Our hobbing machine cuts gears dry, so air has to blow the chips off the hob. Design the line from the air manifold to the hob; 60 are needed a year.

The origin is on the hob's axis, at the cut. x points to the work, y along the hob toward its motor, z up and square to both. The manifold's face lies at x = -100 mm. Its port there, at y = 110 and z = 230, is 10.1 mm across and 12 mm deep, with a 7 mm air passage behind it.

The hob is 80 mm across. It shifts by 90 mm either way along y, while the manifold and the cut stay where they are. The spindle housing shifts with it: it comes as near as y = 50, and its front part stands up to z = 96.

Air comes at up to 6 bar. Hot steel chips fly about the outlet. The jet must be aimed when the head is assembled.

The jet has to meet the hob abreast of the cut, wherever the hob has shifted, so the outlet stays with the manifold and points at the hob's top near y = 0. It ends about 18 mm short of the teeth.

I bend it from 10 x 1.5 mm stainless tube. The 7 mm bore carries on the manifold's passage without a step, and bare stainless has no paint for hot chips to scour off.

From the port the tube runs straight out to x = -38, turns 90° and slants down toward the cut, then turns another 31° onto the hob. This route stays more than 30 mm clear of the spindle housing at the end of its shift. Both bends have a 25 mm centre-line radius, so one bending tool makes them.

The plain round end can be turned in the port to aim the jet, then set in retaining compound, which also seals it. Air pushes it out with at most 0.6 x 80 = 48 N, over 377 mm² of bonded surface.

The part in build123d (millimetres):

```python
"""Blast pipe. Blows the chips off the hob."""

from build123d import *

CUT = Mode.SUBTRACT


def inset(pair, by):
    return pair[0] + by, pair[1] - by


def row(first, last, count):
    return [first + (last - first) * k / (count - 1) for k in range(count)]


def pipe(points, radius, d, inside=0):
    """A bent rod or tube through points, with bends of one centre-line radius."""
    with BuildLine(mode=Mode.PRIVATE) as path:
        FilletPolyline(*points, radius=radius)
    with BuildSketch(Plane(points[0], z_dir=Vector(points[1]) - Vector(points[0])), mode=Mode.PRIVATE) as section:
        Circle(d / 2)
        if inside:
            Circle(inside / 2, mode=CUT)
    sweep(section.sketch, path.wire())


HEAD_HALF = 182
MANIFOLD_Z = (HEAD_HALF, HEAD_HALF + 65)
HEAD_LINES = dict(zip(("way oil", "water in", "release", "water out", "outboard A", "seal air", "outboard B", "blast"), ((x, z) for x in row(-215, -131, 4) for z in inset(MANIFOLD_Z, 17))))
BLAST_PORT = (-112, 110, HEAD_LINES["blast"][1])
BLAST_PATH, BLAST_BEND, BLAST_TUBE = [BLAST_PORT, (-38, *BLAST_PORT[1:]), (-38, 20, 120), (-18, 5, 56)], 25, (10, 7)

with BuildPart() as blast:
    pipe(BLAST_PATH, BLAST_BEND, *BLAST_TUBE)

result = blast.part
```
